Background: on a probe stand, this carriage slides vertically on a fixed rail and carries the needle's arm. The datum is the rail's mounting plane at the carriage's mid-height: x up, y across, z outward.

Requirements:
- Straddle a rail 20.4 mm wide and 8 mm high without touching the housing face at z 0.
- Hold four 2 mm rods, 38 mm long, at y ±12.9, z 2.8 and 6.2. On +y, a steel strip needs 1.5 mm behind the rods and two M2.5 set screws at x ±9.5.
- Hold a 5 mm square pusher, centred at x 0.7, square to the rail. An M2.5 socket screw enters it from the front.
- Take the arm's mount, 30 × 15.8 mm, on two M3 screws at x −10.7, y ±10.3.
- Take end plates on M3 screws at y ±13, z 11.8.
- Withstand 30 N sideways at its top.

Quantity: 300 a year.

Both ball channels and the pusher's seat must be parallel, so they are cut straight through one block. It is 6061, milled and anodised, 38.1 mm square, and starts 0.8 mm off the housing face.

The front face is at z 15 and the tunnel's roof at 8.5, which leaves 6.5 mm of metal. That is room for more than two diameters of M3 thread in plain through holes for the mount.

The pusher sits in a keyway 5.04 mm wide and 1 mm deep, which stops it turning under its single screw. The screw's head is sunk 2.7 mm, with 2.8 mm of metal left beneath it. It lies just above the mount, so an angled key reaches it with the arm fitted.

On the +y side the channel is 1.5 mm deeper for the strip. The remaining 3.7 mm wall holds the M2.5 set screws with about one and a half diameters of thread.

The model, in CadQuery:

```python
"""Z carriage."""

from math import sqrt
import cadquery as cq

PITCH = {3: 0.5}
CLEAR = {2.5: 2.9}
SINK = {2.5: (4.8, 2.7)}  # counterbores: diameter, depth
TAP_DEPTH = 5.5
WIDTH = 20.4
CARRIAGE = 38.1
SPAN = 38.1
GAP = 0.8
RACE = 4.5
OFFSET = -4
AHEAD = 1.3
SCREW = (13, 11.8)
GIB_SCREWS = (-9.5, 9.5)
ROD_D, CHANNEL_W = 2, 5.4
LAND_W, LAND_H = 1.2, 1.1  # keeps the two rods of a channel in their corners
BALL_D = 3
ROD_RISE = (CHANNEL_W - ROD_D) / 2
ROD_REACH = sqrt(((BALL_D + ROD_D) / 2) ** 2 - ROD_RISE**2)
RACE_GAP = 2 * ROD_REACH - ROD_D
TUNNEL_H = 8.5
GIB_ROOM = 1.5
HOUSING_H = 40.7
EDGE_R = 2
COLLAR_H = 6.8
Z_PEDESTAL_Z = 23
Z_CARRIAGE_T = 15
PUSHER_W = 5
BALL_DEPTH = 2.2
KEYWAY_W, KEYWAY_Z = 5.04, TUNNEL_H + 1  # holds the pusher square to the rail
STEM_L, SPINDLE_OUT = 9.5, 17.5  # micrometer head that sets the pusher's height: its spindle stands this far out of its stem at zero
Z_HEAD_RISE = 1.2
MOUNT_X = -10.7
MOUNT_SCREW_Y = 10.3
BASE_ON_Z = (True, True, False)
SIDES = (-1, 1)

Z_TIP = HOUSING_H + COLLAR_H + Z_HEAD_RISE - STEM_L - SPINDLE_OUT + AHEAD
PUSHER_X = Z_TIP - (BALL_D - BALL_DEPTH) - PUSHER_W / 2 - Z_PEDESTAL_Z - OFFSET
GIB_WALL = (SPAN - WIDTH) / 2 - RACE_GAP - ROD_D - GIB_ROOM

block = (
    cq.Workplane("XY", origin=(0, 0, GAP))
    .rect(CARRIAGE, SPAN)
    .extrude(Z_CARRIAGE_T - GAP)
    .edges("|Z")
    .fillet(EDGE_R)
    .cut(cq.Workplane("XY").box(CARRIAGE, KEYWAY_W, KEYWAY_Z, centered=BASE_ON_Z))
    .faces(">Z")
    .workplane(origin=(0, 0, 0))
    .pushPoints([(MOUNT_X, side * MOUNT_SCREW_Y) for side in SIDES])
    .hole(3, Z_CARRIAGE_T - TUNNEL_H)
    .pushPoints([(PUSHER_X, 0)])
    .cboreHole(CLEAR[2.5], *SINK[2.5], Z_CARRIAGE_T)
)

# tunnel and channels
land = (
    cq.Workplane("XY")
    .box(CARRIAGE, 2 * LAND_H, LAND_W)
    .translate((0, -WIDTH / 2 - RACE_GAP - ROD_D, RACE))
)
channels = (
    cq.Workplane("XY")
    .box(CARRIAGE, WIDTH + 2 * (RACE_GAP + ROD_D) + GIB_ROOM, CHANNEL_W)
    .translate((0, GIB_ROOM / 2, RACE))
    .cut(land)
)
tunnel = (
    cq.Workplane("XY")
    .box(CARRIAGE, WIDTH + 2 * RACE_GAP, TUNNEL_H, centered=BASE_ON_Z)
    .union(channels)
)

# screw holes
end_points = [(side * SCREW[0], SCREW[1]) for side in SIDES]
end_holes = (
    cq.Workplane("YZ", origin=(CARRIAGE / 2, 0, 0))
    .pushPoints(end_points)
    .circle(3 / 2)
    .extrude(-TAP_DEPTH)
    .pushPoints(end_points)
    .circle((3 - PITCH[3]) / 2)
    .extrude(-(TAP_DEPTH + 2 * PITCH[3]))
)
gib_holes = (
    cq.Workplane("XZ", origin=(0, SPAN / 2, 0))
    .pushPoints([(x, RACE) for x in GIB_SCREWS])
    .circle(2.5 / 2)
    .extrude(GIB_WALL)
)

result = (
    block.cut(tunnel)
    .cut(end_holes)
    .cut(end_holes.mirror("YZ"))
    .cut(gib_holes)
)
```
